An exoskeleton's shin hangs on a round rod, and its length is set while the wearer has it on. Two of these parts a leg hold the shin's back plate to the rod: free to slide, then locked.

- Rod: 20 mm outside, an aluminium tube with a 2 mm wall that must not be dented.
- Back plate: 2 mm thick, its near face 12 mm from the rod's axis, with two 4.5 mm holes, 14 mm either side of that axis at the part's mid-height.
- Access: a hex key comes through an 8 mm hole in the rear cover, parallel to the plate, 17 mm beyond the rod's axis as seen from the plate.
- Load on each: up to 365 N across the rod and 4.1 Nm of twist about it.
- Room: 11 mm above and below mid-height, 46 mm to each side, 37 mm beyond the axis.
- 240 a year.

A set screw would dent the tube, so the part grips all round it: a block with a 20.04 mm bore, slit 1 mm wide on the side away from the plate. One M5 screw closes the slit, on the line where the key arrives.

With only 2 kN from that screw, friction holds about 0.15 × 2000 N × 20 mm = 6 Nm, more than the 4.1 Nm of twist. Behind the bore just 2 mm of metal is left, and this bends as the slit closes.

The block is 18 mm long, 36 mm wide at the plate and 20 mm at the ears. Two M4 threads, 7.5 mm deep, take the plate's screws beside the bore. Both ends of the bore have a lead-in for the rod.

It is milled from 6061-T6 and slit afterwards.

CAD program (build123d, mm):

```python
"""Saddle. A slit clamp for the shin rod."""

from build123d import *

ROD_D = 20
LEAD_IN = 0.4
SLIP = 0.04
PITCH = {3: 0.5, 4: 0.7, 5: 0.8, 6: 1.0}
CLEAR = {3: 3.4, 4: 4.5, 5: 5.5, 6: 6.6}
SHEET = 2
BACK = -14
FLOOR = BACK + SHEET
CLAMP_LONG = 18
CLAMP_X = 17
CLAMP_EAR = 10
CLAMP_SLIT = 1
SADDLE_SIDE, SADDLE_Y, SADDLE_THREAD = [(FLOOR, 18), (5, 18), (10, CLAMP_EAR), (22, CLAMP_EAR)], 14, 7.5
DOWN = (Align.CENTER, Align.CENTER, Align.MAX)


def facing(axis, at):
    """The plane at that coordinate whose normal is the axis ("+X", "-Z", ...)."""
    plane = {"X": Plane.YZ, "Y": Plane.XZ.reverse(), "Z": Plane.XY}[axis[1]].offset(at)
    return plane if axis[0] == "+" else plane.reverse()


def on(axis, at, points):
    """Places on that plane, each given by its two other coordinates."""
    k = "XYZ".index(axis[1])
    return [Plane(origin=(*p[:k], at, *p[k:]), z_dir=facing(axis, at).z_dir).location for p in points]


def bore(places, d, depth, lead_in=0.0):
    with Locations(*places):
        Cylinder(d / 2, depth, align=DOWN, mode=Mode.SUBTRACT)
        if lead_in:
            Cone(d / 2, d / 2 + lead_in, lead_in, align=DOWN, mode=Mode.SUBTRACT)


def tapped(places, m, depth):
    """A blind thread, drilled three pitches deeper."""
    bore(places, m, depth)
    bore(places, m - PITCH[m], depth + 3 * PITCH[m])


with BuildPart() as saddle:
    with BuildSketch(Plane.XY.offset(-CLAMP_LONG / 2)) as outline:
        Polygon(*((x, -y) for x, y in SADDLE_SIDE), *SADDLE_SIDE[::-1], align=None)
        fillet(outline.vertices().filter_by_position(Axis.X, 0, CLAMP_X), 4.2)
    extrude(amount=CLAMP_LONG)
    bore(on("+Z", CLAMP_LONG / 2, [(0, 0)]), ROD_D + SLIP, CLAMP_LONG, LEAD_IN)
    bore(on("-Z", -CLAMP_LONG / 2, [(0, 0)]), ROD_D + SLIP, 1, LEAD_IN)
    Box(2 * CLAMP_X, CLAMP_SLIT, CLAMP_LONG, align=(Align.MIN, Align.CENTER, Align.CENTER), mode=Mode.SUBTRACT)
    bore(on("+Y", CLAMP_EAR, [(CLAMP_X, 0)]), CLEAR[5], CLAMP_EAR)
    bore(on("+Y", 0, [(CLAMP_X, 0)]), 5, CLAMP_EAR)  # M5
    tapped(on("-X", FLOOR, [(-SADDLE_Y, 0), (SADDLE_Y, 0)]), 4, SADDLE_THREAD)

result = saddle.part
```
